Design the fixed half of a drone's folding-arm hinge. Datum: the hinge pin's axis, level and across the arm.

- It stands between two frame plates, whose faces lie 10 mm below and 38 mm above the datum.
- All plate screws lie 20 mm inboard: two M3 from below, 9 mm each side of the middle; two M3 from above, 16.5 mm each side; and the M4 thread of the arm lock's shoulder screw, from above in the middle.
- The pin is 5 mm thick and holds 44 mm between head and clip, with 0.5 mm of float besides.
- The arm's socket is 35 mm wide. With the arm up, its flat back stands 12 mm inboard and must be stopped there. The arm folds down by 90 degrees.
- Three leads enter the arm 21 mm above the datum and need room to move.
- Load: 50 N of thrust, 418 mm out, lifting the arm.
- 72 a year, for an aircraft where grams count.

Thrust puts 20.9 N m on the hinge, which the block must take as a push near its top and a pull at the pin. I mill it from 6061 as a fork with a solid back.

The fork is 35.4 mm wide, 0.2 mm clear of the socket on each side, and leaves cheeks of 4.3 mm inside the pin's 44 mm. The back is 13 mm thick, and its front face is the stop. A window 34 mm wide and 32 mm high lets the leads through. Above it stays a 9 mm bridge that takes the thrust: 20.9 N m over about 33.5 mm is 620 N. The pin returns 310 N to each cheek, 14 MPa in its bore.

The bridge also holds the threads for the upper plate and the lock; a 7 mm sill holds the lower ones. Windows in the cheeks save weight. Both pin bores are reamed in line before the fork is opened, so the pin can't bind.

CAD program (build123d, mm):

```python
"""Hinge block."""

from build123d import *

PLATE = 2
LOWER_Z = 478  # underside of the lower plate
BAY_H = 48
HINGE_R = 160
HINGE_Z = 490
PIN_D = 5
PIN_GRIP = 44
BLOCK_BACK, BLOCK_STOP, BLOCK_NOSE = -25, -12, 6  # from the pin
BLOCK_TOP_Y, BLOCK_FOOT_Y = 16.5, 9
BLOCK_WAY_Y, BLOCK_SILL, CHEEK_WINDOW = 17, 7, [(-19, 1), (-8, 1), (-2, 11), (-9, 25), (-19, 25)]
SOCKET_W = 35
LOCK_R = 140
Y = Vector(0, 1, 0)
Z = Vector(0, 0, 1)
LOW = (Align.CENTER, Align.CENTER, Align.MIN)
PITCH = {2: 0.4, 2.5: 0.45, 3: 0.5, 4: 0.7, 6.35: 1.27}
LEAD = 0.3


def facing(point, way):
    return Plane(point, z_dir=way).location


BLOCK_X = LOCK_R - HINGE_R


def boss(points, way, d, length, mode=Mode.ADD):
    with Locations(*[facing(point, way) for point in points]):
        Cylinder(d / 2, length, align=LOW, mode=mode)


def drill(points, way, d, depth):
    boss(points, way, d, depth, Mode.SUBTRACT)


def seat(points, way, d, depth, lead=LEAD):
    """A bore that fits, with a lead-in."""
    drill(points, way, d, depth)
    with Locations(*[facing(point, way) for point in points]):
        Cone(d / 2 + lead, d / 2, lead, align=LOW, mode=Mode.SUBTRACT)


def tap(points, way, d, depth):
    """A blind thread, with the tap drill's run-out under it."""
    drill(points, way, d, depth)
    drill(points, way, d - PITCH[d], depth + 3 * PITCH[d])


def block(x, y, z, radius=0, about=Axis.Z, mode=Mode.ADD):
    """A box between two sizes on each axis, with its edges along one axis rounded."""
    box = Solid.make_box(x[1] - x[0], y[1] - y[0], z[1] - z[0], Plane((x[0], y[0], z[0])))
    add(box.fillet(radius, box.edges().filter_by(about)) if radius else box, mode=mode)


low, half = LOWER_Z + PLATE - HINGE_Z, PIN_GRIP / 2
top, fork = low + BAY_H, SOCKET_W / 2 + 0.2
with BuildPart() as hinge:
    with BuildSketch(Plane.XZ):
        Polygon((BLOCK_BACK, low), (BLOCK_NOSE, low), (BLOCK_NOSE, 8), (BLOCK_STOP + 3, top), (BLOCK_BACK, top), align=None)
    extrude(amount=half, both=True)
    block((BLOCK_STOP, BLOCK_NOSE), (-fork, fork), (low, top), mode=Mode.SUBTRACT)
    block((BLOCK_BACK, BLOCK_STOP), (-BLOCK_WAY_Y, BLOCK_WAY_Y), (low + BLOCK_SILL, top - 9), 8, Axis.X, Mode.SUBTRACT)  # cable window
    with BuildSketch(Plane.XZ) as window:
        Polygon(*CHEEK_WINDOW, align=None)
        fillet(window.vertices(), 4.5)
    extrude(amount=half, both=True, mode=Mode.SUBTRACT)
    seat([(0, -half, 0)], Y, PIN_D, PIN_GRIP)
    drill([(BLOCK_X, 0, top)], -Z, 4, 10)
    tap([(BLOCK_X, y, top) for y in (-BLOCK_TOP_Y, BLOCK_TOP_Y)], -Z, 3, 8)
    drill([(BLOCK_X, y, low) for y in (-BLOCK_FOOT_Y, BLOCK_FOOT_Y)], Z, 3, BLOCK_SILL + 1)

result = hinge.part
```
